- Keeps spilled drinks out of a robot's electronics bay where a laser scanner rises through the deck.
- Scanner base: 56 mm square, corners of 6 mm radius, its top 4 mm above the deck's upper face. Everything higher turns or looks out, all round, and must stay free.
- Deck opening: 60 mm square, corners of 4 mm radius, centred on the scanner. The deck is flat and painted round it.
- The scanner is fixed from below and doesn't move against the deck, apart from vibration.
- Liquid arrives as splashes and thin puddles; water, wine, oil and cleaning agent all occur.
- One in each robot, 50 a year.

There is a 2 mm gap all round the scanner, and only 4 mm of its base stands above the deck to seal against. A flat rubber frame, 3 mm thick, fits: it covers most of that height and still ends 1 mm below the part that looks out.

The inner opening is 55.2 mm square, 0.8 mm smaller than the base. Stretched over it, the rubber is about 1.2 % longer and presses on the four corners. Its inner corners follow the base's radius, so it doesn't gape there. But a stretched band presses only where it bends: along the 44 mm of straight on each side it merely touches the base, and the frame alone lets a puddle creep through. A bead of neutral-curing silicone is therefore laid all round once the frame is glued down, where the top of the rubber meets the base, about 2 mm wide and less than 1 mm high, so that it stays below the part that looks out. The silicone is an alkoxy type, because the oxime types can craze the scanner's polycarbonate. The rubber is roughened there, and both faces are wiped with isopropanol first, so that the bead grips. Whoever changes the scanner cuts the bead and lays a new one. The model below is the rubber frame as it is cut; the bead is added at assembly.

Outside it measures 78 mm, which leaves a band 9 mm wide on the deck for the glue.

NBR stands oil as well as water. The frame is cut by laser from sheet, so no mould is needed.

The part in CadQuery (millimetres):

```python
"""Lidar seal. Stretched over the lidar's base, glued to the top deck and sealed to the base with a bead of silicone, it closes the electronics bay."""

import cadquery as cq

LIDAR = 56
LIDAR_R = 6
SEAL_W = 78
SEAL_T = 3
SEAL_GRIP = 0.4


def seal_outline():
    return (
        cq.Sketch()
        .rect(SEAL_W, SEAL_W)
        .vertices()
        .fillet(2 * LIDAR_R)
    )


def seal_opening():
    return (
        cq.Sketch()
        .rect(LIDAR - 2 * SEAL_GRIP, LIDAR - 2 * SEAL_GRIP)
        .vertices()
        .fillet(LIDAR_R - SEAL_GRIP)
    )


seal = (
    cq.Workplane("XY")
    .placeSketch(seal_outline())
    .extrude(SEAL_T)
    .cut(cq.Workplane("XY").placeSketch(seal_opening()).extrude(SEAL_T))
)

result = seal
```
